A plastic wheel hub is driven by a gear motor inside it. This insert passes the motor's torque to the hub and is also the wheel's front journal. Positions are in mm along the axle, forward from the wheel's middle.

- Motor shaft: 3 mm across, 2.5 over its flat, which runs from 10.6 to 16.6. Torque 0.24 N m.
- The hub's web is moulded round the insert, from 11 to 12.5. Magnets in the web leave an 18 mm circle free.
- A fixed plastic bush, bore 5.14 mm, supports the front end from 12.7 to 16.3, with 30 N across the axle.
- The wheel is pushed onto the shaft from the front, and the assembler has to line up the flat by eye.
- Needed: 100,000 a year.

The shaft's flat decides the material. It is 2.2 mm wide and engages over 5 mm, so 0.24 N m presses on its edge with 3 × 240 / (1.12² × 5) = 115 MPa. A plastic bore would creep under that; zinc stands it, and die casting forms the D-shaped bore without machining.

The bore is 0.04 mm larger than the shaft and runs right through, so the flat is in view as the wheel slides on. A small countersink at the rear finds the shaft's end.

The journal is 5 mm across, which gives 0.14 mm of play in the bush and leaves 1 mm of metal round the shaft. It ends level with the bush, at 16.3.

In the web the stub widens to a 10 mm flange with six round notches, which the plastic fills to take the torque. A raised ridge round the middle of the flange's edge keeps it from pulling out either way.

The part in build123d (millimetres):

```python
"""Wheel stub."""

import math
from functools import cache
from build123d import *

DRAFT = 0.6
WHEEL_L = 25
HUB_WEB = 1.5
STUB_D = 5
STUB_END = 16.3
STAR_D, STAR_NOTCHES, STAR_NOTCH_D, STAR_LIP = 10, 6, 2.8, 0.3  # the stub's flange in the hub's web
SHAFT_D = 3
SHAFT_FLAT = 2.5
SHAFT_PLAY = 0.04


def square_to(axis, at):
    """The plane across an axis. Its sketch reads (y, z) across x, (x, z) across y and (x, y) across z."""
    return {"x": Plane.YZ.offset(at), "y": Plane.XZ.offset(-at), "z": Plane.XY.offset(at)}[axis]


def peg(axis, tip, root, centre, d, draft=DRAFT):
    """A round peg, boss or hole, d across at its tip, that widens by the draft toward its root."""
    start, end = (square_to(axis, at).from_local_coords(centre) for at in (tip, root))
    length, base = abs(root - tip), (Align.CENTER, Align.CENTER, Align.MIN)
    with BuildPart(Plane(start, z_dir=end - start)) as part:
        if draft:
            Cone(d / 2, d / 2 + length * math.tan(math.radians(draft)), length, align=base)
        else:
            Cylinder(d / 2, length, align=base)
    return part.part


def outline(plane, corners, radii=()):
    """A sketch through corners; radii gives {number of a corner: radius}."""
    with BuildSketch(plane) as sketch:
        with BuildLine():
            Polyline(*corners, close=True)
        make_face()
        for k, r in dict(radii).items():
            fillet(sketch.vertices().sort_by_distance((*corners[k], 0))[0], r)
    return sketch.sketch


def turned(corners, radii=()):
    """A round piece about z from its half section, (radius, z)."""
    with BuildPart() as part:
        revolve(outline(Plane.XZ, corners, radii), Axis.Z)
    return part.part


def stub_blank():
    """The journal, and a notched flange with a ridge round it, which locks in the hub's web."""
    r, star, end, web = STUB_D / 2, STAR_D / 2, WHEEL_L / 2, WHEEL_L / 2 - HUB_WEB
    with BuildPart() as blank:
        add(turned([(0, STUB_END), (r - 0.3, STUB_END), (r, STUB_END - 0.3), (r, end), (star - STAR_LIP, end), (star, end - HUB_WEB / 3), (star, web + HUB_WEB / 3), (star - STAR_LIP, web), (0, web)]))
        with BuildSketch(square_to("z", web)), PolarLocations(star, STAR_NOTCHES, 180 / STAR_NOTCHES):
            Circle(STAR_NOTCH_D / 2)
        extrude(amount=HUB_WEB, mode=Mode.SUBTRACT)
    return blank.part


@cache
def make_wheel_stub():
    """A metal insert takes the motor's torque. Its bore runs through, so that the flat is in view as it slides on."""
    web = WHEEL_L / 2 - HUB_WEB
    with BuildPart() as stub:
        add(stub_blank())
        with BuildSketch(square_to("z", web)):  # D bore for the 3 mm motor shaft
            Circle((SHAFT_D + SHAFT_PLAY) / 2)
            with Locations((0, SHAFT_FLAT - (SHAFT_D - SHAFT_PLAY) / 2)):
                Rectangle(SHAFT_D, SHAFT_D, align=(Align.CENTER, Align.MIN), mode=Mode.SUBTRACT)
        extrude(amount=STUB_END - web, mode=Mode.SUBTRACT)
        add(peg("z", web + 0.3, web, (0, 0), SHAFT_D + 0.1, 45), mode=Mode.SUBTRACT)
    return stub.part


result = make_wheel_stub()
```
